A hand winch raises a camera mast of about 30 kg with a 5 mm steel rope, which turns through nearly half a circle over a pulley at the top of the post. The rope comes up 29 mm from the pulley's axis on one side and leaves 29 mm from it on the other. The pulley runs on a fixed steel bush, 16 mm outside, between two steel cheeks 19 mm apart. If the mast jams, the winch can pull 2.5 kN. It turns a few times a year, indoors, and nobody will oil it. 160 are wanted yearly.

It moves rarely and never gets oil, so it should run dry on its steel bush. Acetal does that without a bearing, and is turned from bar in one go.

The rope's centre line has to run at 29 mm radius, which puts the groove's bottom at 53 mm diameter. The rims stand at 64 mm, so the groove is 5.5 mm deep and the 5 mm rope lies wholly inside it. At 6 mm width it guides the rope without pinching it.

The pulley is 18 mm wide, with 0.5 mm of play to each cheek. The bore is 16.4 mm, free on the bush. In normal use the rope pulls twice with 0.3 kN, so the bore sees 600 / (16 × 18) = 2 MPa. A jammed mast raises that to 17 MPa for a moment, while the pulley stands still.

CAD program (FreeCAD, mm):

```python
"""Rope pulley."""

import FreeCAD as App
import Part
from FreeCAD import Vector

LEAD_IN = 0.4  # chamfer on turned edges

pitch_r = 29
d = 64
w = 18
rope = 5
bush = (16, 2)

root = pitch_r - rope / 2
bore = bush[0] / 2 + 0.2

# half section of (radius, z), revolved about z
section = [
    (bore + LEAD_IN, -w / 2),
    (d / 2 - LEAD_IN, -w / 2),
    (d / 2, -w / 2 + LEAD_IN),
    (d / 2, -3 - LEAD_IN),
    (d / 2 - LEAD_IN, -3),
    (root, -3),
    (root, 3),
    (d / 2 - LEAD_IN, 3),
    (d / 2, 3 + LEAD_IN),
    (d / 2, w / 2 - LEAD_IN),
    (d / 2 - LEAD_IN, w / 2),
    (bore + LEAD_IN, w / 2),
    (bore, w / 2 - LEAD_IN),
    (bore, -w / 2 + LEAD_IN),
]
outline = Part.makePolygon([Vector(r, 0, z) for r, z in section + section[:1]])

result = Part.Face(outline).revolve(Vector(0, 0, 0), Vector(0, 0, 1), 360)
Part.show(result)
```
